A toy dog lifts and props itself on its forelegs, and this is the left one, 200,000 a year; its paw meets the floor 37 mm below the shoulder axis and swings up through 100°. Measured outward from the round shoulder pad, a 7 mm hub ends at 5.3 mm, with three radial notches 0.6 mm deep at 0° (up), 110° and 230° (turning through forward). A screw with a 3 mm shoulder and a 4.4 mm head holds the leg on through a 4.4 mm spring, 6.4 mm long when free, that gives 14 N at 4.6 mm long; the leg must carry 25 N mm, slip at about 80 when a child forces it, and be stopped just past its swing by two 3 mm studs, 3.5 mm high and 10 mm from the axis, at 113° and 243° from forward through up.

The leg has to look solid, weigh little and work as half a clutch. At this volume I mould it in ABS as a shell with 1.5 mm walls, open toward the body, so that one straight pull forms everything.

A 9.8 mm boss inside turns on the hub with a 7.2 mm bore. Its floor carries three ridges, 1.5 mm wide at the root, 0.75 mm at the tip and 0.6 mm high. The uneven spacing lets them lock in one position only. Their flanks lean 32°, so with friction of 0.15 the leg starts to slip at 14 N × 2.3 × 2.45 mm = 79 N mm. But the ridges must climb 0.6 mm, which squeezes the spring to 4.0 mm and 14 N × 2.4 / 1.8 = 18.7 N, so the leg lets go only at 18.7 N × 2.3 × 2.45 mm = 105 N mm, a third above the 80 asked for. Before the leg is made, the spring must be softened to 10.5 N at 4.6 mm, with the same free length: the leg then holds up to 59 N mm and lets go at 79.

The other side of that floor seats the spring in a 4.8 mm recess, which also hides the screw head. A 1 mm rib at 128° runs between the two studs and meets either one 3° beyond the swing. Two more ribs cross the hollow paw.

The model, in CadQuery:

```python
"""Left foreleg, about the shoulder axis: x forward, z up, y outward from its open edge, which lies 0.4 outside the pad.
PAD_Y and HUB_END count from the dog's middle."""

import math
import cadquery as cq

LIMB_WALL = 1.5
DRAFT = 1
FINE_DRAFT = 0.6
SKIN_DRAFT = 2
RECESS = 4.8
THICK_SHAFT = 3
RUN = 0.2
FORELEG = [  # about the shoulder
    (0, 0, 15.5, 15.5, 0, 2, 12.5, 2.15, 0),  # shoulder
    (8, -13, 22, 10, 55, 2, 11.5, 2.2, 1.5),  # shank
    (21.5, -27.9, 14.5, 8.5, -12, 5, 10.5, 2.3, 2.5),  # paw
    (28.5, -25.5, 9, 7.5, -12, 6, 6, 2.2, 0.4),  # middle toe
    (30.5, -24.5, 8.5, 7.5, -12, 2, 6, 2.2, 0.3),  # inner toe
]
POLE = 88.5
FORE_SPINE = [(0, 0, -52, -POLE, 0), (0, 0, -52, 0, 10), (15, -21, -52, 0, 12), (22, -28, -15, 0, 8), (22, -28, -15, POLE, 20)]
PAD_D, PAD_Y = 29, 31.2  # the round pad behind each foreleg
LEG_Y = PAD_Y + 0.4
HOME_RIB = 128
PAW_RIBS = [((5, -37), (25, -14)), ((18.3, -21.7), (28, -39))]  # about the shoulder: across the ankle, and from there to the sole
CLUTCH_TOOTH = (1.5, 0.75, 0.6)
HUB_D = 7
HUB_END = 36.5
HOME_TEETH = (0, 110, 230)  # unevenly spaced, so that a foreleg locks in one position only


def slope(degrees):
    return math.tan(math.radians(degrees))


def polar(centre, radius, degrees):
    return centre[0] + radius * math.cos(math.radians(degrees)), centre[1] + radius * math.sin(math.radians(degrees))


def post(at, y0, y1, d, draft=0):
    """A round boss or hole along y, at (x, z), d across at its start, that widens by the draft toward its end."""
    length = abs(y1 - y0)
    start, way = cq.Vector(at[0], y0, at[1]), cq.Vector(0, y1 - y0, 0)
    if draft:
        return cq.Solid.makeCone(d / 2, d / 2 + length * slope(draft), length, start, way)
    return cq.Solid.makeCylinder(d / 2, length, start, way)


def depth(form, x, y, z):
    """How far a point lies outside a sculpted form, whose sides lean in from y = 0 by the draft."""
    total = math.inf
    for cx, cz, rx, rz, lean, base, rise, n, blend in form:
        c, s = math.cos(math.radians(lean)), math.sin(math.radians(lean))
        a, b, h = abs((x - cx) * c - (z - cz) * s) / rx + 1e-6, abs((x - cx) * s + (z - cz) * c) / rz, max(y - base, 0) / rise
        size = (a**n + b**n + h**n) ** (1 / n)
        gap = (size - 1) * size ** (n - 1) / math.hypot(a ** (n - 1) / rx, b ** (n - 1) / rz, h ** (n - 1) / rise)
        total = min(total, gap) - (max(2 * blend - abs(total - gap), 0) ** 2 / (8 * blend) if blend else 0)
    return total + y * slope(SKIN_DRAFT)


def on_skin(form, start, way, offset=0):
    """Where a line from inside a form leaves its skin, offset outward."""
    (x, y, z), (u, v, w) = start, way
    outside = lambda t: depth(form, x + u * t, y + v * t, z + w * t) - offset
    near = far = 0
    while (gap := outside(far)) < 0:
        near, far = far, far + min(max(-gap, 0.6), 6)
    while far - near > 0.002:
        middle = (near + far) / 2
        near, far = (middle, far) if outside(middle) < 0 else (near, middle)
    return cq.Vector(x + u * far, y + v * far, z + w * far)


def sections(form, spine, points, offset):
    """The form's half sections along its spine, which is eased at its stations. They start 3 under the floor."""
    stations = [[p + (q - p) * k / b[4] for p, q in zip(a[:4], b[:4])] for a, b in zip(spine, spine[1:]) for k in range(b[4])] + [spine[-1][:4]]
    for _ in range(6):
        stations[1:-1] = [[(p + 2 * q + r) / 4 for p, q, r in zip(*three)] for three in zip(stations, stations[1:], stations[2:])]
    rows = []
    for x, z, heading, opening in stations:
        c, s = math.cos(math.radians(heading)), math.sin(math.radians(heading))
        ahead, across = cq.Vector(c, 0, s), cq.Vector(-s, 0, c)
        ways = [
            ahead * slope(opening) + across * math.cos(math.pi * k / points) + cq.Vector(0, math.sin(math.pi * k / points), 0)
            for k in range(points + 1)
        ]
        rows.append([on_skin(form, (x, -3, z), way.normalized().toTuple(), offset) for way in ways])
    return rows


def sculpt(form, spine, points, offset=0, past=0):
    """The solid half of a form on the +y side of its floor, lofted through its sections. offset: -wall gives the room inside,
    which runs past the floor."""
    wires = [
        cq.Wire.assembleEdges([cq.Edge.makeSpline(row, parameters=list(range(points + 1)))])
        for row in sections(form, spine, points, offset)
    ]
    skin = cq.Solid.makeLoft(wires).Faces()[0]
    block = cq.Solid.makeBox(400, 100, 400, cq.Vector(-200, -past, -200))
    return cq.Workplane(obj=min(block.split(skin).Solids(), key=lambda solid: solid.Volume()))


def rib(start, end, y0, y1, thick):
    """A rib along y between two places (x, z), which thickens toward y1."""
    (x0, z0), (x1, z1) = start, end
    length = math.hypot(x1 - x0, z1 - z0)
    growth = 2 * (y1 - y0) * slope(FINE_DRAFT)
    foot = cq.Plane(origin=((x0 + x1) / 2, y0, (z0 + z1) / 2), xDir=(x1 - x0, 0, z1 - z0), normal=(0, 1, 0))
    return (
        cq.Workplane(foot)
        .rect(length, thick)
        .workplane(offset=y1 - y0)
        .rect(length + growth, thick + growth)
        .loft(ruled=True)
    )


def clutch_teeth(level):
    """Ridges across a clutch face, pointing to -y. They ride out when a child forces the legs."""
    root, tip, high = CLUTCH_TOOTH
    section = [(-root / 2, level), (root / 2, level), (tip / 2, level - high), (-tip / 2, level - high)]
    reach = HUB_D / 2 - 0.2
    tooth = cq.Workplane("XY").workplane(offset=1).polyline(section).close().extrude(reach - 1)
    return [tooth.rotate((0, 0, 0), (0, 1, 0), angle) for angle in HOME_TEETH]


def foreleg():
    """An open shell with a boss that turns on its hub, clutch teeth, a recess for the spring and its screw, a rib for the stops, and two ribs in the paw."""
    floor = HUB_END - LEG_Y
    outside = sculpt(FORELEG, FORE_SPINE, 36).cut(post((0, 0), floor + LIMB_WALL, 20, RECESS, DRAFT))

    hollow = sculpt(FORELEG, FORE_SPINE, 24, -LIMB_WALL, past=1).cut(post((0, 0), 0, 20, HUB_D + 2.8, DRAFT))
    for ends, high in zip(PAW_RIBS, (1, 1.5)):
        hollow = hollow.cut(rib(*ends, high, 20, 0.9))
    hollow = hollow.cut(rib(polar((0, 0), HUB_D / 2, HOME_RIB), polar((0, 0), PAD_D, HOME_RIB), 0.2, 20, 1))
    hollow = hollow.union(post((0, 0), floor, -1, HUB_D + RUN, FINE_DRAFT))
    for tooth in clutch_teeth(floor):
        hollow = hollow.cut(tooth)
    hollow = hollow.union(post((0, 0), 0, floor + LIMB_WALL, THICK_SHAFT + RUN))
    return outside.cut(hollow)


result = foreleg()
```
